- Holds a shock absorber in line with a rack, at the end of an indexing table's housing.
- Datum: the absorber's axis.
- Housing face: from 66 mm to the front to 58.5 mm to the rear, and from 46 mm below to 51 mm above. Its upper front edge is rounded to 30 mm.
- Four M8 threads on a 74 mm square, 56 mm pilot bore, and an O-ring of 66 mm mean diameter in the housing's face.
- Absorber: M25 x 1.5 thread, set by turning it from outside and locked by nuts 32 mm across flats.
- The absorber pushes the plate away from the housing with 4 kN on average, up to 700 times an hour.
- Oil inside, coolant outside.
- Make 300 a year.

The absorber has to stand square and on the rack's line. The plate is therefore milled from 6061-T6 with its pilot and thread cut in one set-up. The pilot is 55.8 mm across and 4 mm long, and enters the housing's bore.

The plate itself is 12 mm thick. With the pilot the M25 thread is 16 mm long, and 4 kN shears it with only about 6 MPa, so aluminium is enough. Four M8 screws on the given square take 1 kN each.

The inner face is flat and covers the O-ring's groove. The M25 thread would let oil past, so the absorber goes in with sealant. The outline follows the housing's end, including the 30 mm shoulder, to within about a millimetre. The outer edges are chamfered by 0.5 mm.

The part in CadQuery (millimetres):

```python
"""End plate."""

import math
import cadquery as cq

LINE_Y, LINE_Z = -78, 64  # common axis of cylinder, rack and absorber
LEAD = 0.5  # lead-in chamfer
CLEARANCE = {3: 3.4, 5: 5.5, 6: 6.6, 8: 9}
FRONT_Y = -149.5
DECK_Z = 115
SHOULDER_R = 30
BOLT_SQUARE = 74  # four M8 in the housing's end
WINDOW_D = 56  # the housing's bore, which the plate's pilot enters
PLATE_T, PLATE_FRONT, PLATE_BACK, PLATE_Z, PLATE_PILOT_L = 12, -143, -20, 18.5, 4
ABSORBER_D = 25


def both(x, y):
    return [(-x, y), (x, y)]


END_SCREWS = both(BOLT_SQUARE / 2, -BOLT_SQUARE / 2) + both(BOLT_SQUARE / 2, BOLT_SQUARE / 2)


def plate_outline():
    """Follows the housing's end, round the absorber's axis: x to the front, y up, z away from the housing."""
    near, far, low, high = LINE_Y - PLATE_FRONT, LINE_Y - PLATE_BACK, PLATE_Z - LINE_Z, DECK_Z - LINE_Z
    crown = LINE_Y - FRONT_Y - SHOULDER_R - 1
    knee = (near, high - SHOULDER_R + math.sqrt(SHOULDER_R**2 - (near - crown) ** 2))
    middle = (math.acos((near - crown) / SHOULDER_R) + math.pi / 2) / 2
    shoulder = (crown + SHOULDER_R * math.cos(middle), high - SHOULDER_R + SHOULDER_R * math.sin(middle))
    return (
        cq.Workplane("XY")
        .moveTo(crown, high)
        .lineTo(far, high)
        .lineTo(far, low)
        .lineTo(near, low)
        .lineTo(*knee)
        .threePointArc(shoulder, (crown, high))
        .close()
    )


PLATE_PILOT = WINDOW_D - 0.2


def make_end_plate():
    pilot = cq.Workplane("XY").circle(PLATE_PILOT / 2).extrude(-PLATE_PILOT_L).faces("<Z").edges().chamfer(LEAD)
    return (
        plate_outline()
        .extrude(PLATE_T)
        .faces(">Z")
        .edges()
        .chamfer(LEAD)
        .union(pilot)
        .faces("<Z")
        .workplane(origin=(0, 0, 0))
        .hole(ABSORBER_D)
        .pushPoints(END_SCREWS)
        .hole(CLEARANCE[8])
    )


result = make_end_plate()
```
